- Clamps a carbon propeller against the motor bell of a cargo drone.
- Datum: the motor's axis, at the propeller's outer face.
- Propeller hub: 38 × 35 mm, 5 mm thick.
- The bell's 4 mm pilot pin stands 1.5 mm out of that face.
- Under the hub, the bell has four M3 threads on a 20 mm circle, 6.5 mm deep.
- The propeller's thrust is up to 66 N, away from the bell on the upper motors and against it on the lower ones. It takes up to 2.2 N m.
- It turns at up to 6,000 rpm, so it must be round and balanced, with nothing standing out that could catch a sleeve.
- Rain, dust and sun.
- Propellers are changed in the field with a hex key.
- 300 a year, six to a drone.

At 6,000 rpm a round disc is the natural form: turning leaves it balanced, and the jig-drilled holes are symmetric. It is parted from aluminium 6061-T6 bar, faced on its seat and anodised black.

The disc is 37 mm across, so it covers the hub's 35 mm width and spreads the screws' pressure over the carbon. It is 2.5 mm thick. The M3 countersinks are 1.7 mm deep, which leaves 0.8 mm of metal under the heads, and the heads end flush. A 0.8 mm chamfer breaks the outer edge.

The 4.2 mm bore passes over the pilot pin and centres the cap.

M3 × 12 screws go through 7.5 mm of cap and hub and so reach 4.5 mm into the threads. Pull per screw is 66 / 4 = 17 N. The torque puts 2.2 N m / 10 mm = 220 N round the circle, or 55 N a screw, even without friction.

The model, in build123d:

```python
"""Propeller cap."""

import math
from functools import cache
from build123d import *

M3_CLEAR = 3.4
M3_CSK = 6.8
PROP_PCD = 20
CAP_D, CAP_T, CAP_BORE, CAP_CHAMFER = 37, 2.5, 4.2, 0.8
ON_FLOOR = (Align.CENTER, Align.CENTER, Align.MIN)


def grid(dx, dy, x=0, y=0):
    return [(x + i * dx / 2, y + j * dy / 2) for i in (-1, 1) for j in (-1, 1)]


PROP_SCREWS = grid(PROP_PCD / math.sqrt(2), PROP_PCD / math.sqrt(2))


@cache
def make_propeller_cap():
    with BuildPart() as cap:
        Cylinder(CAP_D / 2, CAP_T, align=ON_FLOOR)
        chamfer(cap.edges().sort_by(Axis.Z)[-1], CAP_CHAMFER)
        Cylinder(CAP_BORE / 2, CAP_T, align=ON_FLOOR, mode=Mode.SUBTRACT)
        with Locations(*[(x, y, CAP_T) for x, y in PROP_SCREWS]):
            CounterSinkHole(M3_CLEAR / 2, M3_CSK / 2, counter_sink_angle=90)
    return cap.part


result = make_propeller_cap()
```
